Hauling a 10 kg field robot up a bank is done by a tube grip, 12 mm in diameter, held at each end by one of these stands. The stand sits in an open-topped metal channel, 36 mm wide inside, with 2 mm radii in its lower corners and flanges 18 mm high above the floor; each flange has a 4 mm hole 10 mm above the floor. The tube's axis runs along the channel, 39 mm above the middle of the floor, and enters the stand by up to 12 mm. A hand may pull with 200 N close to one end, 160 N of it across the channel and 120 N upward, in rain and sun. Yearly need: 100.

The channel itself can take the sideways load, so the foot fills its full 36 mm and is 16 mm high. Two bevels of 2 mm clear the corner radii. One 3.5 mm thread-forming screw through each flange holds it down, in a 2.8 mm pilot hole.

Above the foot the sides taper to a head 21 mm wide. The stand is 20 mm long. Just below the head, 160 N at 10.5 mm bends a section of 20 x 21 mm with about 1.1 MPa.

The socket is 12.5 mm wide and 12 mm deep, with an 8 mm floor that keeps the tube from sliding through.

It is printed in ASA with the socket facing up. The layers then run from foot to head, so the pull does not peel them apart, and the socket needs no support. One shape serves both ends, turned round.

CAD program (FreeCAD, mm):

```python
"""Grip stand. Its foot fills the channel, and takes a screw through each flange."""

import FreeCAD as App
import Part
from FreeCAD import Vector

PILOT = {2.9: 2.3, 3.5: 2.8, 4.2: 3.3}  # pilot holes of thread-forming screws
BAR_B = 40
BAR_WALL = 2
GRIP_D = 12
GRIP_H = 39
STAND_B, STAND_L, STAND_SOCKET = 21, 20, 12
STAND_FOOT_B, STAND_FOOT_H, STAND_SCREW_H = BAR_B - 2 * BAR_WALL, 16, 10


foot = STAND_FOOT_B / 2
half = [(foot - BAR_WALL, 0), (foot, BAR_WALL), (foot, STAND_FOOT_H), (STAND_B / 2, GRIP_H - STAND_B / 2), (STAND_B / 2, GRIP_H)]
points = [Vector(x, -STAND_L / 2, z) for x, z in [(-x, z) for x, z in half[::-1]] + half]
sides = Part.makePolygon(points)
top = Part.Arc(points[-1], Vector(0, -STAND_L / 2, GRIP_H + STAND_B / 2), points[0]).toShape()
stand = Part.Face(Part.Wire(sides.Edges + [top])).extrude(Vector(0, STAND_L, 0))

socket = Part.makeCylinder((GRIP_D + 0.5) / 2, STAND_SOCKET, Vector(0, STAND_L / 2, GRIP_H), Vector(0, -1, 0))
screw = Part.makeCylinder(PILOT[3.5] / 2, STAND_FOOT_B, Vector(-foot, 0, STAND_SCREW_H), Vector(1, 0, 0))
stand = stand.cut(socket).cut(screw)

result = stand
Part.show(result)
```
